Needed: 20,000 seals a year for a clamped vacuum pipe joint that is opened often by hand.

The seal sits round a steel carrier and is pressed between two flat flange faces. From the pipe axis and the joint's mid-plane:
- The carrier's groove is concave, 2.7 mm in radius, with a root diameter of 42.8 mm on the mid-plane. Its rims are 44 mm in diameter.
- The flange faces stop 1.95 mm either side of the mid-plane and are flat out to 55 mm diameter.
- The surrounding clamp leaves 59 mm diameter.

The seal must hold itself in the groove without glue and go over the rims by hand. The clamp gives at most 1.5 kN to bring the faces to their stop. Pressure runs from 1e-8 mbar to 1.5 bar absolute, temperature from -15 °C to a 150 °C bake. It meets air, nitrogen, argon and pump oil. Helium leakage must stay below 1e-8 mbar l/s.

Oil and a 150 °C bake together settle the compound: nitrile is weak on the heat and EPDM on the oil, so it is FKM, at 70 Shore A. I estimate 0.8 kN to close it to the stop, within the clamp's 1.5 kN.

The free bore is 42 mm. On the 42.8 mm root it is stretched 1.9%, enough to hold itself, and it passes the 44 mm rims at 4.8%.

A solid round cord of 5.33 mm, a standard section, thins to about 5.29 mm when fitted. The 3.9 mm gap then squeezes it 26%. It bulges to about 55.5 mm, clear of the clamp.

I compression mould it in one piece, because a glued cord would put a joint across both sealing bands. The tool parts on the inner and outer equators, so flash stays off the top and bottom, where it seals. The round section draws from the mould without draft. Leakage is still to be tested.

The model, in CadQuery:

```python
"""O-ring."""

import cadquery as cq

O_RING_ID = 42  # ISO 2861 KF40, +-0.3
CORD = 5.33  # ISO 3601 section, +-0.13; the flanges squeeze it 26%, down to their 3.9 mm gap

result = (
    cq.Workplane("XZ")
    .center((O_RING_ID + CORD) / 2, 0)
    .circle(CORD / 2)
    .revolve(360, (-(O_RING_ID + CORD) / 2, 0), (-(O_RING_ID + CORD) / 2, 1))
)
```
